Two wheels throw a 40 mm table tennis ball between them at about 8.5 m/s, and this is the gripping part of each. It sits on a glass-filled nylon rim, 13 mm wide, 28.0 mm across in the middle and 27.8 mm at the edges; the two wheel axes are 78.5 mm apart, and each wheel reaches the ball through a window 44 mm long and 22 mm high. The motors can reach 9,500 rpm, the ball must be neither dented nor marked, and 40,000 are needed a year.

The ball must be squeezed enough to be driven, but softly. At 40 mm outside, the two tyres leave 78.5 − 40 = 38.5 mm, so each gives 0.75 mm. Over 6 mm of silicone at 30 Shore A that is 12.5 %, which keeps the squeeze low. The diameter also leaves 2 mm at each end of the window.

Speed decides how it is held. At 9,500 rpm the hoop stress is ρω²r² = 1,150 × 995² × 0.017² = 0.33 MPa. With a modulus near 1 MPa, a loose ring would stretch by about a third and lift off. So the silicone is pressed and cured on the primed rim, and its bore follows the rim's slight crown.

It is as wide as the rim, 13 mm, with the outer edges rounded by 0.8 mm.

The model, in build123d:

```python
"""Tyre."""

from functools import cache
from build123d import *

WHEEL_D = 40
WHEEL_W = 13
HUB_D = 28


def turned(*points, arc=360, start=0, mode=Mode.ADD):
    """An outline of (radius, height) corners, revolved about Z. A third number rounds its corner."""
    with BuildSketch(Plane.XZ.rotated((0, 0, start))) as outline:
        Polygon(*(corner[:2] for corner in points), align=None)
        for r, z, blend in (corner for corner in points if len(corner) == 3):
            fillet(outline.vertices().sort_by_distance((r, z, 0))[0], blend)
    revolve(outline.sketch, Axis.Z, arc, mode=mode)


@cache
def make_tyre():
    """Bonded to its hub: at full speed a loose one would lift off."""
    half, rim = WHEEL_W / 2, HUB_D / 2
    with BuildPart() as tyre:
        turned((rim - 0.1, -half), (WHEEL_D / 2, -half), (WHEEL_D / 2, half), (rim - 0.1, half), (rim, 0))
        fillet(tyre.edges().filter_by(GeomType.CIRCLE).group_by(SortBy.RADIUS)[-1], 0.8)
    return tyre.part


result = make_tyre()
```
